I need the lowest of three stacked plates at the centre of a drone. With the plate above it, it clamps the roots of two opposite arms, which point along +x and -x. Positions are from the centre.

Each arm root takes four M3 bolts, at x = 38 and 60 and y = ±12.5, mirrored for the other arm. A propeller lifts each arm with up to 33 N at 193 mm. Battery and landing gear hang on four M3 screws at (±45, ±65), and a hard landing pushes up about 60 N at each. A power board stands on top on M3 bolts at (±21, ±53). Two stiff battery leads, 6.4 mm thick, rise to it at x = -2, y = 27.5 and 40.5, and their plug has to pass through during assembly; it is 26 x 12.5 mm end on. Plugs on the board face outward at y = ±71, so don't reach beyond ±75. Ten a year.

Landing sets the thickness. The hanging screws stand well away from the arm roots, so 60 N bends the plate over a lever of 49 mm at the window's edge. There 53 mm of width remains on each side. At 2 mm thick that gives 60 x 49 / 35 = about 84 MPa, well within 6061-T6.

Thrust is a lighter case, because this plate and the one above work together as the two faces of a box.

The outline is an octagon, 136 x 142 mm. It follows the bolts and drops the corners that carry nothing, and it ends level with the board's plugs.

A window of 30 x 36 mm passes the battery leads and their plug. A second one opposite saves mass and makes the plate symmetrical, so it can't be fitted the wrong way round. All holes are 3.4 mm.

It is laser-cut from sheet, deburred in the tumbler and anodised.

CAD program (FreeCAD, mm):

```python
"""Lower plate."""

import FreeCAD as App
import Part
from FreeCAD import Vector

M3_CLEAR = 3.4
PLATE_T = 2
BODY_X, BODY_Y, BODY_NOSE, LOWER_SHOULDER = 68, 71, 22, 52
ROOT_BOLT_X = (38, 60)
ROOT_BOLT_Y = 12.5
BAY_POST = (45, 65)
POWER_HOLES = (21, 53)
PACK_PLUG_AT = (70, 34)
LOWER_WINDOW = (30, 36)  # it passes the battery plug


def corners(x, y):
    return [(x, y), (-x, y), (-x, -y), (x, -y)]


LOWER_ROOT_BOLTS = [p for x in ROOT_BOLT_X for p in corners(x, ROOT_BOLT_Y)]


def round_corners(solid, radius):
    upright = [e for e in solid.Edges if abs(e.Vertexes[0].Z - e.Vertexes[-1].Z) > PLATE_T / 2]
    return solid.makeFillet(radius, upright)


def octagon(shoulder):
    half = [(BODY_X, -BODY_NOSE), (BODY_X, BODY_NOSE), (shoulder, BODY_Y), (-shoulder, BODY_Y)]
    points = [Vector(x, y, 0) for x, y in half + [(-x, -y) for x, y in half]]
    outline = Part.Face(Part.makePolygon(points + points[:1]))
    return round_corners(outline.extrude(Vector(0, 0, PLATE_T)), 5)


plate = octagon(LOWER_SHOULDER)

cutters = []
for y in (PACK_PLUG_AT[1], -PACK_PLUG_AT[1]):
    corner = Vector(-LOWER_WINDOW[0] / 2, y - LOWER_WINDOW[1] / 2, -1)
    window = Part.makeBox(LOWER_WINDOW[0], LOWER_WINDOW[1], PLATE_T + 2, corner)
    cutters.append(round_corners(window, 6))
for x, y in LOWER_ROOT_BOLTS + corners(*BAY_POST) + corners(*POWER_HOLES):
    cutters.append(Part.makeCylinder(M3_CLEAR / 2, PLATE_T + 2, Vector(x, y, -1)))

result = plate.cut(cutters)
Part.show(result)
```
